A cast cable box at the back of a robot's base is open underneath and needs closing against dust and fingers.

Datum: the middle of the box's rear edge, x forward, on its flat underside.

1. The box is 316 wide up to x = 98, then narrows evenly to 284 at x = 136. Its upright corners are rounded at 18.
2. At x = 136 the box's underside runs on over a steel plate 24 thick, which closes the rest. A sponge-rubber strip on the box fills the gap between the cover and this plate.
3. Four M5 threads, 12 deep, look down from the box at x = 23, y = ±145 and x = 119, y = ±137.
4. The building's floor is 24 below the underside.
5. It carries nothing but a loose cable now and then. Indoor air, paper dust.
6. 150 a year.

This is a flat cover with almost no load, so I cut it by laser from 3 mm S235 sheet and paint it. Cover and screw heads together take about 8 of the 24 mm below the box, so nothing touches the building's floor.

The outline follows the box about 2 mm inside its edge, with 16 mm corners inside the box's 18. A casting's edge wanders, and a cover cut to the full size would stick out in places. The front edge stops at x = 134, 2 mm short of the steel plate, so the cover never rides up on it. The sponge-rubber strip on the box closes that gap.

Four 5.5 mm clearance holes match the threads. No folded rim is needed: the screws hold the sheet near its corners, and the box's own walls back three of its edges.

The part in build123d (millimetres):

```python
"""Box floor. The origin lies 446 forward of the brief's datum and 3 below it: the sheet's top face, at z = 3, meets the box's underside."""

import math
from typing import NamedTuple
from build123d import *

PITCHES = {3: 0.5, 4: 0.7, 5: 0.8, 6: 1, 8: 1.25, 10: 1.5, 12: 1.75, 16: 2, 20: 2.5}
TAP_DRILLS = {3: 2.5, 4: 3.3, 5: 4.2, 6: 5, 8: 6.8, 10: 8.5, 12: 10.2, 16: 14, 20: 17.5}
CLEARANCES = {3: 3.4, 4: 4.5, 5: 5.5, 6: 6.6, 8: 9, 10: 11, 12: 13.5}
COUNTERBORES = {4: 8, 5: 10, 6: 11, 8: 15, 10: 18, 12: 20}
WEB_HALF = 310
BOX_REAR = -446
BOX_STEP = -348
BOX_W = 316
BOX_R = 20
DUCT_REAR = -310
DUCT_W = 284
SHEET_T, FLOOR_FRONT = 3, -WEB_HALF - 2


def on_z(z, x=0, y=0, way=1):
    return Plane((x, y, z), (1, 0, 0), (0, 0, way))


def broken(points):
    """A closed outline with its chamfers worked in: a third number above zero is the chamfer at that corner."""
    out = []
    for before, point, after in zip([points[-1], *points], points, [*points[1:], points[0]]):
        size = point[2] if len(point) > 2 else 0
        for other in (before, after) if size > 0 else (point,):
            share = size / math.dist(point[:2], other[:2]) if size > 0 else 0
            out.append((point[0] + (other[0] - point[0]) * share, point[1] + (other[1] - point[1]) * share))
    return out


def outline(points, plane):
    """A sketch through corners (u, v); a third number is a chamfer, or a radius if it is below zero."""
    with BuildSketch(plane) as sketch:
        Polygon(*broken(points), align=None)
        for point in points:
            if len(point) > 2 and point[2] < 0:
                fillet(sketch.vertices().sort_by_distance((*point[:2], 0))[0], -point[2])
    return sketch.sketch


def turned(profile, plane=Plane.XY, mode=Mode.ADD):
    """Revolves a profile of (radius, height) about the plane's normal."""
    return revolve(outline(profile, Plane(plane.origin, plane.x_dir, -plane.y_dir)), Axis(plane.origin, plane.z_dir), mode=mode)


class Holes(NamedTuple):
    """A pattern of like holes that run in from a face. kind: clear, tap, ream or plain; sunk: the counterbore's depth; fine: a fine thread's pitch."""
    name: str
    face: Plane
    spots: list
    kind: str
    size: float
    depth: float
    through: bool = False
    sunk: float = 0
    fine: float = 0

    @property
    def pitch(self):
        return self.fine or PITCHES.get(self.size, 0)

    @property
    def d(self):
        return CLEARANCES[self.size] if self.kind == "clear" else self.size

    @property
    def drill(self):
        return {"tap": self.size - self.fine if self.fine else TAP_DRILLS.get(self.size), "ream": self.size - (0.2 if self.size < 13 else 0.5)}.get(self.kind, self.d)

    @property
    def drill_depth(self):
        return self.depth + {"tap": 3 * self.pitch, "ream": 0.5}.get(self.kind, 0)

    def profile(self):
        mouth = [(COUNTERBORES[self.size] / 2, 0), (COUNTERBORES[self.size] / 2, -self.sunk)] if self.sunk else []
        wall = [(self.d / 2, -self.sunk), (self.d / 2, -self.depth)]
        if self.through or self.kind == "clear":
            return [(0, 0), *mouth, *wall, (0, -self.depth)]
        pilot = [(self.drill / 2, -self.depth), (self.drill / 2, -self.drill_depth)] if self.drill < self.d else []
        return [(0, 0), *mouth, *wall, *pilot, (0, -self.drill_depth - self.drill / 2 / math.tan(math.radians(59)))]

    def places(self, lift=0):
        """Where a screw's head bears in each hole."""
        return [self.face.location * Pos(u, v, lift - self.sunk) for u, v in self.spots]

    def threads(self):
        return [{"male": False, "d": self.size, "pitch": self.pitch, "from": tuple(p.position), "to": tuple((p * Pos(0, 0, -self.depth)).position)} for p in self.places()]


def cutter(feature):
    with BuildPart() as tool:
        turned(feature.profile())
    return tool.part


def machine(*features):
    """Cuts seats and holes out of the part that is being built."""
    for feature in features:
        tool = cutter(feature)
        places = feature.places(feature.sunk) if isinstance(feature, Holes) else [feature.face.location]
        add([tool.moved(place) for place in places], clean=False, mode=Mode.SUBTRACT)


FLOOR_SPOTS = [(x, way * (width / 2 - 13)) for x, width in ((BOX_REAR + 23, BOX_W), (DUCT_REAR - 17, (BOX_W + DUCT_W) / 2)) for way in (1, -1)]
FLOOR_HOLES = Holes("screws", on_z(0, way=-1), FLOOR_SPOTS, "clear", 5, SHEET_T)
FLOOR_SIDE = [(BOX_REAR + 2, BOX_W / 2 - 2, 4 - BOX_R), (BOX_STEP, BOX_W / 2 - 2, 4 - BOX_R), (FLOOR_FRONT, DUCT_W / 2 - 1, -5)]

with BuildPart() as part:
    extrude(outline([(x, -y, r) for x, y, r in FLOOR_SIDE] + FLOOR_SIDE[::-1], Plane.XY), SHEET_T)
    machine(FLOOR_HOLES)

result = part.part
```
